This piece closes a pool rim's joint from below and is drawn up against a cover that is already in place. We need 112,000 a year.

Datum: z = 0 at the upper cover's lower edge, y = 0 at the wall's inner face, outward negative, x along the wall.

- Upper cover: 2.5 mm wall; its outside follows a 150 mm arc about (0, −28), cut off at x = ±103. Its screw boss ends at (0, −135, +58).
- Ledge noses: undersides at z = +20; they cross x = ±99 between y = −129 and −118.
- An upright passes through. Its outside is at y = −49.4 for |x| < 17, steps back to −43.4 by |x| = 23, is cut at 45° to |x| = 59.9 at about y = −20, and runs back to −7.5.
- Screw: 4.8 mm tapping, 9.1 mm head, driven from below.

The wall's outside reaches y = −1.3. A bather leaning on a nose can press down with 300 N. Sun and splashes.

It is a tray, injection moulded in UV-stabilised PP, 2.5 mm thick, with the upper cover's outline, so the two edges meet flush.

A rim 19 mm high stands 2.8 mm in from the edge. That puts it 0.3 mm inside the cover's wall, which centres the tray, and its top stays 1 mm clear of the ledge noses.

The screw boss is 58 mm up, too far for a short screw from the tray's face. A hollow tower therefore rises to it, tapering from 22 to 17 mm, with a 5.5 mm hole in its end. The 9.1 mm head sits deep inside, where the well is still 12 mm wide.

The cut-out follows the upright with 0.6 mm of play and is open at the back, so the tray slides on from outside. It ends at y = −5, 3.7 mm clear of the wall.

The 300 N on a nose decides where the tray bears. On a side rim the nose would press 88 mm out from the tower's flank, which makes 26,400 N·mm; floor and front rim have a section modulus of about 280 mm³, so they would see about 95 MPa, and PP yields at about 30.

Inside the cover the noses run on and end beside the tower, at about x = ±40. Two ribs, 7 mm apart, therefore run through the tower and bear under these ends, out to x = ±50. They are 1.5 mm thick at the foot and 40 mm high at the tower, and slope down to 20 mm at x = ±33, 5 mm short of the noses.

With the 300 N right at the ribs' tips, the tower's flank sees 300 × 39 = 11,700 N·mm on about 870 mm³, or 13 MPa. Where the slope ends it is 300 × 17 = 5,100 N·mm on about 320 mm³, or 16 MPa, the highest. The far nose holds the other side down, so tower and screw carry 600 N. That path is still to be tested.

The ribs stop well short of the side rims, so splashes still run past them and out at the back.

CAD program (FreeCAD, mm):

```python
"""Lower cap."""

import math

import FreeCAD as App
import Part
from FreeCAD import Vector

POST_HALF, POST_BACK, POST_FRONT = 59.5, -7.5, -49  # middle of the sheet; no finger passes between its edges and the wall
POST_RIB_HALF, POST_RIB, FACET = 17, 6, 23  # a raised middle, and corners cut off at 45 degrees
POST_T = 0.8
CLEAR = 5.5
POST_SIDE = POST_FRONT + POST_RIB + FACET
POST_RIGHT = [(POST_RIB_HALF, POST_FRONT), (POST_RIB_HALF + POST_RIB, POST_FRONT + POST_RIB), (POST_HALF - FACET, POST_FRONT + POST_RIB), (POST_HALF, POST_SIDE), (POST_HALF, POST_BACK)]
POST_LINE = [(-x, y) for x, y in POST_RIGHT[::-1]] + POST_RIGHT
NOSE_DROP = 40
SHELL, DRAFT, ROOT = 2.5, 2, 1  # wall, draft and inside radius of the mouldings
CAP_HALF, CAP_R, CAP_Y, CAP_BACK = 103, 150, -28, 30  # in plan: half width, front arc and its centre, back edge
CAP_LOW = -60
CAP_EDGE = 8
BOSS_Y = -135
BOSS_Z = -2
TOWER_R = (11, 8.5)
TRAY_BACK = -5
RIM_PLAY = 1  # the ledge noses bear on the ribs, not on the rim
RIB_PITCH, RIB_FOOT, RIB_TOP = 7, 1.5, 40
RIB_SLOPE, RIB_END = 33, 50  # along x: the slope ends short of the noses, which lie over the ribs from about 40 on

UP = Vector(0, 0, 1)


def polygon_face(points):
    return Part.Face(Part.makePolygon(points + points[:1]))


def post_outline(play, back):
    """The upright's outside with play, closed at y = back."""
    grow = POST_T / 2 + play
    points = [(-POST_HALF, back - grow), *POST_LINE[1:-1], (POST_HALF, back - grow)]
    return polygon_face([Vector(x, y, 0) for x, y in points]).makeOffset2D(grow, join=2)


def tray_outline(inset, z=0):
    half = CAP_HALF - inset
    corner_x = CAP_HALF - CAP_EDGE
    corner_drop = math.sqrt((CAP_R - CAP_EDGE) ** 2 - corner_x ** 2)
    corner_y = CAP_Y - corner_drop
    angle = math.degrees(math.atan2(corner_drop, corner_x))
    left = Part.makeCircle(CAP_EDGE - inset, Vector(-corner_x, corner_y, z), UP, 180, 180 + angle)
    front = Part.makeCircle(CAP_R - inset, Vector(0, CAP_Y, z), UP, 180 + angle, 360 - angle)
    right = Part.makeCircle(CAP_EDGE - inset, Vector(corner_x, corner_y, z), UP, 360 - angle, 360)
    sides = Part.makePolygon([
        Vector(half, corner_y, z), Vector(half, CAP_BACK, z),
        Vector(-half, CAP_BACK, z), Vector(-half, corner_y, z),
    ])
    return Part.Wire([left, front, right] + sides.Edges)


nose, tower = -NOSE_DROP - CAP_LOW, BOSS_Z - CAP_LOW
rim = nose - RIM_PLAY

floor = Part.Face(tray_outline(0)).extrude(Vector(0, 0, -SHELL))
outside = SHELL + 0.3
wall = Part.makeLoft(
    [tray_outline(outside), tray_outline(outside + rim * math.tan(math.radians(DRAFT)), rim)],
    True,
    True,
)

inside = 2 * SHELL + 0.3
cavity = Part.makeLoft(
    [tray_outline(inside), tray_outline(inside - rim * math.tan(math.radians(0.5)), rim)],
    True,
    True,
)
cavity = cavity.makeFillet(ROOT, [e for e in cavity.Edges if e.CenterOfMass.z < 0.01])

back_lean = (rim + SHELL) * math.tan(math.radians(1))
behind = polygon_face([
    Vector(-CAP_R, y, z)
    for y, z in [(TRAY_BACK, -SHELL), (CAP_R, -SHELL), (CAP_R, rim), (TRAY_BACK - back_lean, rim)]
]).extrude(Vector(2 * CAP_R, 0, 0))

part = (
    floor.fuse(wall)
    .cut(behind)
    .cut(cavity)
    .cut(post_outline(0.6, 0).extrude(Vector(0, 0, -SHELL)))  # 0.6 of play: it meets the upright before the small pin that locates the upper cover on the frame takes load
)

boss = Vector(0, BOSS_Y, 0)
part = part.fuse(Part.makeCone(*TOWER_R, tower, boss)).removeSplitter()
foot = min(part.Edges, key=lambda e: e.CenterOfMass.distanceToPoint(boss))
part = part.makeFillet(ROOT, [foot])

bore = Part.makeCone(*(r - SHELL for r in TOWER_R), tower, Vector(0, BOSS_Y, -SHELL))
screw = Part.makeCylinder(CLEAR / 2, 2 * tower, Vector(0, BOSS_Y, -SHELL))

rib_side = polygon_face([
    Vector(x, 0, z)
    for x, z in [
        (-CAP_R, -SHELL), (-CAP_R, nose), (-RIB_SLOPE, nose), (-TOWER_R[0], RIB_TOP),
        (TOWER_R[0], RIB_TOP), (RIB_SLOPE, nose), (CAP_R, nose), (CAP_R, -SHELL),
    ]
]).extrude(Vector(0, -2 * CAP_R, 0))

rib_lean = tower * math.tan(math.radians(0.5))
rib_half = RIB_FOOT / 2
rib = Part.makeWedge(
    -RIB_END, 0, -rib_half, -rib_half + rib_lean, -RIB_END + rib_lean,
    RIB_END, tower, rib_half, rib_half - rib_lean, RIB_END - rib_lean,
).rotated(Vector(0, 0, 0), Vector(1, 0, 0), 90)
ribs = [  # they carry the noses' load to the tower
    rib.translated(Vector(0, BOSS_Y + y, -1)).common(rib_side)  # rooted in the floor
    for y in (-RIB_PITCH / 2, RIB_PITCH / 2)
]

result = part.multiFuse(ribs).cut(bore).cut(screw).removeSplitter()
Part.show(result)
```
